A wheel carrier slides up and down the outside of a welded wall. This plate holds its two rails true. Measure y from the middle, z from the running rail and depth from the wall's outer face.

- Profile rails 23 mm wide and 189 mm long, upright at y ±164, centred on z 108. M6 screws at z 48, 108 and 168.
- Rail and carriage are 40 mm high together; the carrier's inner face is at depth 50.5.
- Each carriage is tipped along its rail by 242 N m.
- A gearbox behind the wall offers M10 threads at y ±130, z 56.5 and 166.5, and 8 mm pins at y ±130, z 111.5: one round, the other relieved along y.
- Crank shafts with 45 mm seals pass at y ±80, z 111.5. Their cranks turn from depth 16 outward.
- A stay lies below z 25.
- The welded wall is not truly flat.
- 400 a year.

The carriers run only as true as the rails, and a welded wall is no reference for them. The plate takes its position from the gearbox's pins, through two reamed holes, and its M10 screws clamp the wall between plate and gearbox.

It is S355, 356 by 156 by 12.5 mm, cut by laser and then milled. The rail seats lie at depth 50.5 - 40 = 10.5 mm, which leaves a 2 mm shoulder at y ±152.5 to set each rail straight. Behind the rails the back is relieved by 0.5 mm, so an uneven wall cannot bend the seats.

That leaves 10 mm of steel for the M6 threads. The tipping moment pulls an outer screw with about 242 / 0.12 = 2.0 kN.

One window, 220 by 60 mm with round ends, clears both shaft seals by 7.5 mm. The front face is 3.5 mm behind the cranks.

The part in build123d (millimetres):

```python
"""Guide plate. Here x is the brief's y, y is its z (the height above the running rail), and z is the depth from the wall's outer face."""

from functools import cache
from typing import NamedTuple
from build123d import *

DECK_Z = 207
SKIN = 2
FRAME_TOP = DECK_Z - SKIN
PLATE_T = 10
WALL_X = 412
WALL_OUT = WALL_X + PLATE_T
MODULE = 2.5
GEAR_TEETH = 64
CRANK_Y, CRANK_Z = MODULE * GEAR_TEETH / 2, 111.5
CARRIER_X = 472.5
GUIDE_PLATE, GUIDE_WINDOW, GUIDE_RELIEF = (356, 156, 12.5), 60, (284, 0.5)  # its back is relieved under the rails, so that the wall can't bend it
RAIL_Y = 164
RAIL_Z = 108
RAIL_W = 23
RAIL_PITCH = 60
RAIL_H = 40
RAIL_SEAT = CARRIER_X - RAIL_H - WALL_OUT
UP = (0, 0, 1)
DOWN = (0, 0, -1)
SIDES = (1, -1)
COARSE = {3: 0.5, 4: 0.7, 5: 0.8, 6: 1, 8: 1.25, 10: 1.5, 12: 1.75}
CLEAR = {3: 3.4, 4: 4.5, 5: 5.5, 6: 6.6, 8: 9, 10: 11, 12: 13.5}
TAP_DRILL = {3: 2.5, 4: 3.3, 5: 4.2, 6: 5, 8: 6.8, 10: 8.5, 12: 10.2}
DOWEL_FREE = 8.02


class Bore(NamedTuple):
    """A drilled hole. With a pitch it is tapped; a blind one is drilled on by `extra` and ends in the drill's point."""
    at: tuple
    along: tuple
    d: float
    depth: float
    pitch: float = 0
    extra: float = 0
    sink: float = 0
    reamed: bool = False

    @property
    def drill(self):
        if self.pitch:
            return TAP_DRILL[self.d] if COARSE.get(self.d) == self.pitch else self.d - self.pitch
        return round(self.d - (0.2 if self.d < 13 else 0.5), 1) if self.reamed else self.d


def grid(dx, dy, x=0, y=0):
    """The corners of a rectangle about (x, y); its two ends if one side is 0."""
    return [(x + i, y + j) for i in sorted({-dx / 2, dx / 2}) for j in sorted({-dy / 2, dy / 2})]


def tapped(m, spots, top, depth=None, pitch=None):
    """Through holes down from the face z = top."""
    return [Bore((*p, top), DOWN, m, depth or top, pitch or COARSE[m]) for p in spots]


def drill(bores):
    for b in bores:
        r = b.d / 2
        mouth = [(b.sink / 2, 0), (r, b.sink / 2 - r)] if b.sink else [(r, 0)]
        end = b.depth + b.extra
        if b.extra:
            floor = ([(r, b.depth), (b.drill / 2, b.depth)] if b.drill < b.d else []) + [(b.drill / 2, end), (0, end + 0.3 * b.drill)]
        else:
            floor = [(r, end), (0, end)]
        revolve(Plane(b.at, z_dir=b.along) * outline([(0, 0), *mouth, *floor]), Axis(b.at, b.along), mode=Mode.SUBTRACT)


def outline(points, plane=Plane.XZ):
    with BuildSketch(plane) as face:
        with BuildLine():
            Polyline(*points, close=True)
        make_face()
    return face.sketch


def block(x, y, z, mode=Mode.ADD):
    """A box between the limits x, y and z."""
    with Locations((sum(x) / 2, sum(y) / 2, sum(z) / 2)):
        Box(abs(x[1] - x[0]), abs(y[1] - y[0]), abs(z[1] - z[0]), mode=mode)


CASE_SCREWS, CASE_DOWELS = grid(260, 110), grid(260, 0)  # the dowels lie beside and above the buffer stay, where a spindle reaches the welded wall
GUIDE_L, GUIDE_H, GUIDE_T = GUIDE_PLATE
RAIL_SHOULDER = RAIL_Y - RAIL_W / 2
GUIDE_BORES = [
    *tapped(6, [(s * RAIL_Y, RAIL_Z + k * RAIL_PITCH) for s in SIDES for k in (-1, 0, 1)], RAIL_SEAT),
    *[Bore((y, CRANK_Z + z, GUIDE_T), DOWN, CLEAR[10], GUIDE_T) for y, z in CASE_SCREWS],
    *[Bore((y, CRANK_Z + z, GUIDE_T), DOWN, DOWEL_FREE, GUIDE_T, reamed=True) for y, z in CASE_DOWELS],
]


def guide_outline():
    with BuildSketch() as face:
        with Locations((0, RAIL_Z)):
            Rectangle(GUIDE_L, GUIDE_H)
        with Locations((0, CRANK_Z)):
            SlotCenterToCenter(2 * CRANK_Y, GUIDE_WINDOW, mode=Mode.SUBTRACT)
    return face.sketch


@cache
def make_guide_plate():
    """Both rails lie on milled seats against shoulders. It shares the gear case's dowels and screws, and the two clamp the cross wall flat between them."""
    with BuildPart() as plate:
        extrude(guide_outline(), GUIDE_T, dir=UP)
        for s in SIDES:
            block((s * RAIL_SHOULDER, s * GUIDE_L), (0, FRAME_TOP), (RAIL_SEAT, GUIDE_T), Mode.SUBTRACT)
            block((s * GUIDE_RELIEF[0] / 2, s * GUIDE_L), (0, FRAME_TOP), (0, GUIDE_RELIEF[1]), Mode.SUBTRACT)
        drill(GUIDE_BORES)
    return plate.part


result = make_guide_plate()
```
